- Job: carry the feet of the two right-hand uprights of an equipment rack, in the welded base frame of a pumping station.
- Datum: x from the rack bay's right-hand plane, positive away from the bay; y from the front channel's flange edge, rearward; heights from the deck, which is the top of the base frame.
- Front end: meets that flange edge, 5 thick, with its top at deck height.
- Rear end: meets the flat web of a cross channel at y = 338, which reaches from the deck to 60 below it.
- Uprights: folded strips standing on the deck at y = 72 and 252, each 45 long in y and reaching from x = 0 to 12.
- A signal cable is stuck down beside them.
- Load: the rack weighs about 38 kg, an estimate. Half comes to this side, 93 N on each upright.
- Indoors, 40 a year.

Two uprights need a flat seat at deck height between two frame members 338 apart. A length of 40 x 20 x 2 S235 tube, sawn square, gives it and is welded at both ends. Its top lies level with the front channel's flange, so uprights and cable meet no step.

The tube's corners are rounded to 4. I therefore let it reach 5 into the rack bay: the flat then starts at x = -1, and the uprights' faces at x = 0 stand wholly on it. Flush with the bay, their edges would hang over the rounding. The rest of the width carries the cable.

Strength doesn't decide the section. The rear upright stands 86 from the cross channel, where the reaction is 89 N. That makes 7.7 N m on 1,340 mm³, about 6 MPa, even if the feet take the rack's whole weight.

The part in build123d (millimetres):

```python
"""Rack sill. Here x runs forward from the cross channel's web, y away from the rack bay, starting 5 inside it, and z up from the tube's underside, 20 below the deck."""

from build123d import *

TUBE, TUBE_WALL, TUBE_R = 40, 2.5, 4
CROSS_SILL_Y = 378
BAR_H = 20
BAR_WALL = 2


def box_tube(length, wide=TUBE, high=TUBE, wall=TUBE_WALL):
    with BuildSketch(Plane.YZ) as section:
        with Locations((wide / 2, high / 2)):
            RectangleRounded(wide, high, TUBE_R)
            RectangleRounded(wide - 2 * wall, high - 2 * wall, TUBE_R - wall, mode=Mode.SUBTRACT)
    extrude(section.sketch, length)


with BuildPart() as piece:
    box_tube(CROSS_SILL_Y - TUBE, TUBE, BAR_H, BAR_WALL)

result = piece.part
```
